- Datum: centre of the servo's footprint, underside; x toward the shaft, z up.
- This upper shell closes the gear room, holds the output bearing and hangs the servo from a wing frame: face at z 17.8, holes 2.0, 29 apart.
- Section below: outline 23.2 × 9.1 at its foot and 23.0 × 8.9 at the joint, 17.8; lip 1.0 high round the two ends only, 7.58 across at x -6.8 and 7.96 at 7.0.
- Bearing 8 × 2 at x 7.0, underside 23.2, inner ring 5.8 across, 105 N sideways; 5.0 shaft passes up, arm turns above 26.5.
- Gear pins: 1.0 at x -2.6, top 22.8, gear ends 20.5; 1.2 at x 2.0, top 25.1, gear ends 23.0, 75 N.
- Wheels up to 7.6 across.
- 1.0 thread-forming screws from below at ±10.55, ±3.5, ending at 20.5.
- Flat place for a 6.0 × 7.6 label.
- Dust, dew; 30,000 yearly.

The bearing nearly fills the width: its seat leaves walls of about 0.5 mm. Unfilled PA6 flows into that, and injection moulding forms shell and tabs together, parted under the tabs.

The seat is 7.92 mm for an 8.0 mm ring, and the ceiling is relieved over the inner ring so that only the outer one touches. The long pin pushes with 75 N, or 35 MPa over the 1.8 mm that bears, so a solid bridge as wide as the case surrounds it. Under the label pad and between the pins the roof is cored out to keep sections thin; over the short pin a second bar, 2.4 mm thick, stays solid. Both pin holes are reamed only 0.005 mm tight, so the top lifts off for service.

Tabs are 1.7 mm thick and blended into the end walls with R0.3. Pilot holes of 0.8 mm give the screws 2.7 mm of thread. The roof falls by 13° from x = -2.2, and a level pad on the slope takes the label. A ring 0.3 mm high surrounds the shaft hole.

The model, in FreeCAD:

```python
"""Top case."""

import math
import FreeCAD as App
import Part
from FreeCAD import Vector

LENGTH, WIDTH, HEIGHT = 23.2, 9.1, 26.2
CORNER_R, EDGE_R, DRAFT = 0.5, 0.3, 0.5
UPPER_SEAM = 17.8
ROOF = 25.9
TAB_SPAN, TAB_THICK, TAB_R, TAB_EDGE_R, TAB_ROOT_R = 32.6, 1.7, 0.7, 0.2, 0.3
TAB_HOLE, TAB_PITCH = 2.0, 29.0
SLOPE_X, SLOPE, CREASE_R = -2.2, 13, 3.0  # where the roof starts to fall, by how many degrees, and the blend there
PAD_FRONT, PAD_BACK, PAD_WIDTH, PAD_TOP = -3.3, -9.9, 8.2, 25.95
PAD_END_LEAN, PAD_SIDE_LEAN = 18, 5
RING_D, SHAFT_HOLE = 6.6, 5.2
DIMPLE_X, DIMPLE_D, DIMPLE_DEEP = -2.9, 0.8, 0.3
WALL = 0.7
RIB = 0.6
INSIDE_R = 0.15
ROOM_HALF = WIDTH / 2 - WALL
DECK, DECK_THICK = 15.8, 1.0  # top of the gear deck
DECK_UNDER = DECK - DECK_THICK
BOSS_R = 1.1
BOSS_H = 0.25
BRIDGE_FROM = 0.4
SCREW_PILOT = 0.8
PILOT_DEEP = 3.6
SCREWS = [(sx * 10.55, sy * 3.5) for sx in (-1, 1) for sy in (-1, 1)]
STAGES = [(0.2, 10, 32, 0.5), (0.2, 11, 35, 0.5), (0.2, 11, 35, 0.8), (0.2, 11, 35, 1.5), (0.25, 11, 29, 2.5)]
WHEEL_GAP = 0.3
CENTRES = [module * (pinion + wheel) / 2 for module, pinion, wheel, _ in STAGES]
OUTPUT_X = 7.0
PIN_B_X = OUTPUT_X - CENTRES[4]
PIN_A_X = PIN_B_X - CENTRES[1]
MOTOR_X = PIN_A_X - CENTRES[0]
WHEEL_Z = [DECK + BOSS_H + WHEEL_GAP * n + sum(stage[3] for stage in STAGES[:n]) for n in range(5)]  # undersides
TRAIN_TOP = WHEEL_Z[4] + STAGES[4][3]
PIN_A_D, PIN_A_LENGTH, PIN_A_FOOT = 1.0, 8, DECK_UNDER
PIN_B_D, PIN_B_LENGTH, PIN_B_FOOT = 1.2, 12, 13.1
TOP_GRIP = 0.005
PIN_HEADROOM = 0.1
TOP_HOLES = [(PIN_A_X, PIN_A_D - TOP_GRIP, WHEEL_Z[4], PIN_A_FOOT + PIN_A_LENGTH + PIN_HEADROOM),
             (PIN_B_X, PIN_B_D - TOP_GRIP, TRAIN_TOP, PIN_B_FOOT + PIN_B_LENGTH + PIN_HEADROOM)]
BEARING_D = 8.0
BEARING_WIDE = 2.0
BEARING_Z = 23.2
BEARING_SEAT = 7.92
BEARING_WELL = 8.08
CEILING = BEARING_Z + BEARING_WIDE


def slant(degrees):
    return math.tan(math.radians(degrees))


def prism(points, along):
    """Extrudes a polygon."""
    points = [Vector(*point) for point in points]
    return Part.Face(Part.makePolygon(points + points[:1])).extrude(along)


def outline(arcs, z, inset=0.0):
    """A closed wire through arcs (x, y, radius, from angle, to angle), counterclockwise, with lines across the gaps."""
    curves = [Part.makeCircle(radius - inset, Vector(x, y, z), Vector(0, 0, 1), start, end)
              for x, y, radius, start, end in arcs]
    edges = []
    for n, curve in enumerate(curves):
        before = curves[n - 1].valueAt(curves[n - 1].LastParameter)
        after = curve.valueAt(curve.FirstParameter)
        if before.distanceToPoint(after) > 1e-6:
            edges.append(Part.makeLine(before, after))
        edges.append(curve)
    return Part.Wire(edges)


def rounded(x0, x1, y0, y1, radius):
    """Corner arcs of a rounded rectangle."""
    return [(x1 - radius, y1 - radius, radius, 0, 90),
            (x0 + radius, y1 - radius, radius, 90, 180),
            (x0 + radius, y0 + radius, radius, 180, 270),
            (x1 - radius, y0 + radius, radius, 270, 360)]


def drafted(arcs, start, to, angle=DRAFT):
    """A solid between two heights. Its sides lean in on the way."""
    return Part.makeLoft([outline(arcs, start), outline(arcs, to, (to - start) * slant(angle))], True, True)


def gear_room():
    """The top case's mouth; the bearing passes up through its wider end."""
    high = BEARING_Z - UPPER_SEAM
    slot = drafted([(MOTOR_X, 0, ROOM_HALF, 90, 270), (OUTPUT_X, 0, ROOM_HALF, 270, 450)], UPPER_SEAM, BEARING_Z)
    well = Part.makeCone(BEARING_WELL / 2, BEARING_WELL / 2 - high * slant(DRAFT), high,
                         Vector(OUTPUT_X, 0, UPPER_SEAM))
    return slot.fuse(well).removeSplitter()


def label_pad():
    high = 2.6
    low = PAD_TOP - high
    end, side = high * slant(PAD_END_LEAN), high * slant(PAD_SIDE_LEAN)
    half = PAD_WIDTH / 2
    pad = prism([(PAD_BACK - end, -WIDTH / 2, low), (PAD_FRONT + end, -WIDTH / 2, low),
                 (PAD_FRONT, -WIDTH / 2, PAD_TOP), (PAD_BACK, -WIDTH / 2, PAD_TOP)], Vector(0, WIDTH, 0))
    pad = pad.common(prism([(-LENGTH, -half - side, low), (-LENGTH, half + side, low),
                            (-LENGTH, half, PAD_TOP), (-LENGTH, -half, PAD_TOP)], Vector(LENGTH, 0, 0)))
    pad = pad.makeFillet(0.4, [e for e in pad.Edges if abs(e.CenterOfMass.z - (low + high / 2)) < 0.1])
    return pad.makeFillet(0.15, [e for e in pad.Edges if e.CenterOfMass.z > PAD_TOP - 0.01])


def mounting_tabs():
    top = UPPER_SEAM + TAB_THICK
    tabs = drafted(rounded(-TAB_SPAN / 2, TAB_SPAN / 2, -WIDTH / 2, WIDTH / 2, TAB_R), UPPER_SEAM, top)
    tabs = tabs.makeFillet(TAB_EDGE_R, [e for e in tabs.Edges if e.CenterOfMass.z > top - 0.01])
    for x in (-TAB_PITCH / 2, TAB_PITCH / 2):
        tabs = tabs.cut(Part.makeCylinder(TAB_HOLE / 2, TAB_THICK + 2, Vector(x, 0, UPPER_SEAM - 1)))
    return tabs


def roof_pockets():
    """Pockets under the pad and between the pins, with rounded corners."""
    corner = 2 * INSIDE_R
    big = ROOM_HALF - 0.1
    reach = big - corner
    front = math.degrees(math.acos((PAD_FRONT - RIB - corner - MOTOR_X) / reach))
    side = math.degrees(math.asin((PAD_WIDTH / 2 - RIB - corner) / reach))
    back = math.degrees(math.acos((PAD_BACK + RIB + corner - MOTOR_X) / reach))

    def small(at, start, end):
        a = math.radians(at)
        return (MOTOR_X + reach * math.cos(a), reach * math.sin(a), corner, start, end)

    upper = [small(front, 0, front),
             (MOTOR_X, 0, big, front, side),
             small(side, side, 90),
             small(180 - side, 90, 180 - side),
             (MOTOR_X, 0, big, 180 - side, back),
             small(back, back, 180)]
    lower = [(x, -y, radius, 360 - end, 360 - start) for x, y, radius, start, end in reversed(upper)]
    x0, y1 = PIN_A_X + BOSS_R, ROOM_HALF - 0.15
    plans = [upper + lower,
             rounded(x0, BRIDGE_FROM, BOSS_R, y1, corner),
             rounded(x0, BRIDGE_FROM, -y1, -BOSS_R, corner)]
    pockets = []
    for plan in plans:
        pocket = drafted(plan, BEARING_Z, CEILING, 1)
        pockets.append(pocket.makeFillet(INSIDE_R, [e for e in pocket.Edges if e.CenterOfMass.z > CEILING - 0.01]))
    return pockets


mouth, pad, tabs = gear_room(), label_pad(), mounting_tabs()
case = drafted(rounded(-LENGTH / 2, LENGTH / 2, -WIDTH / 2, WIDTH / 2, CORNER_R), UPPER_SEAM, ROOF)

# Sloping roof, the level pad on it, and the dimple in the crease between them
slope_low = ROOF - (SLOPE_X + LENGTH) * slant(SLOPE)
slope_high = ROOF - SLOPE_X * slant(SLOPE)
case = case.cut(prism([(-LENGTH, -WIDTH, slope_low), (0, -WIDTH, slope_high), (-LENGTH, -WIDTH, slope_high)],
                      Vector(0, 2 * WIDTH, 0)))
crease = Vector(SLOPE_X, 0, ROOF)
case = case.makeFillet(CREASE_R, [e for e in case.Edges if e.CenterOfMass.distanceToPoint(crease) < 0.01])
case = case.makeFillet(EDGE_R, [e for e in case.Edges if e.BoundBox.ZMin > UPPER_SEAM + 1
                                and (abs(e.CenterOfMass.x - SLOPE_X) > 1 or abs(e.CenterOfMass.y) > 1)])
case = case.fuse(pad).removeSplitter()
case = case.cut(Part.makeCone(DIMPLE_D / 2 - 0.1, DIMPLE_D / 2 + 0.1, 2 * DIMPLE_DEEP,
                              Vector(DIMPLE_X, 0, ROOF - (SLOPE_X - DIMPLE_X) * slant(SLOPE) - DIMPLE_DEEP)))

# Ring round the shaft
case = case.fuse(Part.makeCylinder(RING_D / 2, HEIGHT - ROOF, Vector(OUTPUT_X, 0, ROOF))).removeSplitter()
case = case.makeFillet(0.2, [e for e in case.Edges if e.CenterOfMass.z > HEIGHT - 0.01])

# Mounting tabs, blended into the end walls
case = case.fuse(tabs).removeSplitter()
case = case.makeFillet(TAB_ROOT_R, [e for e in case.Edges
                                    if abs(e.CenterOfMass.z - UPPER_SEAM - TAB_THICK) < 0.01
                                    and abs(abs(e.CenterOfMass.x) - LENGTH / 2) < 0.05
                                    and abs(e.CenterOfMass.y) < 0.01])

# Gear room, cored out further under the pad and between the pins. A solid bridge is left round the long pin
case = case.cut(mouth)
for pocket in roof_pockets():
    case = case.cut(pocket)

# Bosses that reach down to the third and fourth gears, and the pins' blind holes
drop = BEARING_Z - WHEEL_Z[4]
lean = drop * slant(1)
boss = Part.makeCone(BOSS_R + 0.1 - lean, BOSS_R + 0.1, drop, Vector(PIN_A_X, 0, WHEEL_Z[4]))
web_y = (WIDTH - WALL) / 2
web = prism([(PIN_A_X - WALL / 2 + lean, -web_y, WHEEL_Z[4]), (PIN_A_X + WALL / 2 - lean, -web_y, WHEEL_Z[4]),
             (PIN_A_X + WALL / 2, -web_y, BEARING_Z), (PIN_A_X - WALL / 2, -web_y, BEARING_Z)],
            Vector(0, 2 * web_y, 0))
case = case.fuse(boss.fuse(web).removeSplitter()).removeSplitter()
low_boss = Part.makeCylinder(BOSS_R + 0.1, BEARING_Z - TRAIN_TOP, Vector(PIN_B_X, 0, TRAIN_TOP))
low_boss = low_boss.cut(Part.makeCylinder(BEARING_D / 2 + 0.02, 2, Vector(OUTPUT_X, 0, TRAIN_TOP - 1)))
case = case.fuse(low_boss).removeSplitter()
for x, size, mouth_z, floor in TOP_HOLES:
    sink = size / 2 + 0.08
    case = case.cut(Part.makeCylinder(size / 2, floor - mouth_z, Vector(x, 0, mouth_z)))
    case = case.cut(Part.makeCone(sink, 0, sink / slant(30), Vector(x, 0, mouth_z)))

# Bearing seat, relieved over the inner ring
seat = Vector(OUTPUT_X, 0, BEARING_Z)
case = case.cut(Part.makeCylinder(BEARING_SEAT / 2, BEARING_WIDE, seat))
case = case.cut(Part.makeCylinder(RING_D / 2 + 0.2, BEARING_WIDE + 0.1, seat))
case = case.cut(Part.makeCylinder(SHAFT_HOLE / 2, HEIGHT, seat))

# Pilot holes in which the case screws form their thread
for x, y in SCREWS:
    case = case.cut(Part.makeCylinder(SCREW_PILOT / 2, PILOT_DEEP, Vector(x, y, UPPER_SEAM)))

result = case.removeSplitter()
Part.show(result)
```
